An upright lengthwise member stands on the floor plate on each side of the battery bay of a driverless cart carrier, starting at a cross wall. Measured back from that wall and up from the floor, it holds the inner end of a 30 mm wheel axle at (562, 91) with 1.3 kN. Battery clamp bars lie on its top edge at height 216, each held by an M6 screw, at 134 and 398. A second cross wall at 532 to 540, with a beam behind it at height 118 to 130, brings in half the lift ram's thrust, 6.9 kN forward. A shelf joins it flush with the top from 222 to 322. Between a tie rod on one side and the wheel on the other there is 19 mm of room. The carrier works indoors; 100 are needed a year.

The forces are small and the main ones lie in one plane, so this is a flat plate: 10 mm S235, laser cut, welded along the floor and powder coated. Ten millimetres leaves 2 mm of steel on each side of the M6 threads, which go 14 mm deep into the top edge.

The axle hole is 30.3 mm, so the axle still slides in after welding. The axle's end stays 1 mm inside the plate's face, so it bears on 30 × 9 mm, which makes 4.8 MPa.

Two windows of 190 by 130 mm with R30 corners save 3.8 kg. They end 75 mm before the second cross wall, so the ram's thrust enters a plate 205 mm long, of which the axle hole leaves 175 mm: 6.9 kN / 1,750 mm² is 3.9 MPa in shear. The upper rear corner is cut off at a slope.

CAD program (build123d, mm):

```python
"""Rail, drawn flat: x runs back, y up and z through the plate. The brief's zero, at the first cross wall and the top of the floor plate, lies at x = 628, y = 34."""

from math import hypot, radians, tan
from build123d import *

BOTTOM = 28
FLOOR = 6
FLOOR_TOP = BOTTOM + FLOOR
BULKHEAD_Y = 628
RAIL = 10
RAIL_TOP = 250
RAIL_END = 1290
REAR_Y = 1190
REAR_D = 250
REAR_Z = REAR_D / 2
CELL_YS = (762, 1026)
PITCH = {3: 0.5, 4: 0.7, 5: 0.8, 6: 1, 8: 1.25, 10: 1.5, 12: 1.75, 16: 2}
X, Y, Z = Vector(1, 0, 0), Vector(0, 1, 0), Vector(0, 0, 1)
CUT = Mode.SUBTRACT


def at(x, y, z, up=Z, along=None):
    """A place whose z axis points along up, and whose x axis along along."""
    return Location(Plane((x, y, z), x_dir=along or (Y if abs(up.X) > 0.9 else X), z_dir=up))


def span(x0, y0, x1, y1, r=0, mode=Mode.ADD):
    """A rectangle from corner to corner, in the open sketch."""
    with Locations(((x0 + x1) / 2, (y0 + y1) / 2)):
        if r:
            RectangleRounded(abs(x1 - x0), abs(y1 - y0), r, mode=mode)
        else:
            Rectangle(abs(x1 - x0), abs(y1 - y0), mode=mode)


def holes(d, spots):
    """Round holes in the open sketch."""
    with Locations(*spots):
        Circle(d / 2, mode=CUT)


def outline(*corners):
    """A face through corners (x, y), or (x, y, radius) where the corner is rounded."""
    with BuildSketch() as sketch:
        points = [c[:2] for c in corners]
        turn = sum(a[0] * b[1] - a[1] * b[0] for a, b in zip(points, points[1:] + points[:1]))
        Polygon(*(points if turn > 0 else points[::-1]), align=None)
        for c in corners:
            if len(c) > 2:
                fillet(sketch.vertices().sort_by_distance((*c[:2], 0))[0], c[2])
    return sketch.sketch


def chamfered(profile):
    """The corners of a turned piece's half section; (r, z, c) is a corner with a chamfer c."""
    points = []
    for before, here, after in zip(profile[-1:] + profile[:-1], profile, profile[1:] + profile[:1]):
        for other in (before, after) if len(here) > 2 else (here,):
            share = here[2] / hypot(other[0] - here[0], other[1] - here[1]) if other is not here else 0
            points.append((here[0] + (other[0] - here[0]) * share, here[1] + (other[1] - here[1]) * share))
    return points


def half_section(profile):
    return Plane.XZ * outline(*chamfered(profile))


def point_depth(d):
    return d / 2 / tan(radians(59))


def tap_drill(d):
    return round(d - PITCH[d] + 0.01, 1)


def blind_thread(d, depth):
    """The room of a blind tapped hole, from z = 0 down: the thread, then three pitches of drilled hole and the drill's point."""
    core, floor = tap_drill(d), depth + 3 * PITCH[d]
    with BuildPart() as room:
        revolve(half_section([(0, 0), (d / 2, 0), (d / 2, -depth), (core / 2, -depth), (core / 2, -floor), (0, -floor - point_depth(core))]), Axis.Z)
    return room.part


with BuildPart() as rail:
    with BuildSketch():
        add(outline((BULKHEAD_Y, FLOOR_TOP), (RAIL_END, FLOOR_TOP), (RAIL_END, 140, 20), (REAR_Y, RAIL_TOP, 20), (BULKHEAD_Y, RAIL_TOP)))
        for y in (670, 895):
            span(y, 75, y + 190, 205, 30, CUT)
        holes(30.3, [(REAR_Y, REAR_Z)])
    extrude(amount=RAIL)
    with Locations(*[at(y, RAIL_TOP, RAIL / 2, Y) for y in CELL_YS]):
        add(blind_thread(6, 14), mode=CUT)

result = rail.part
```
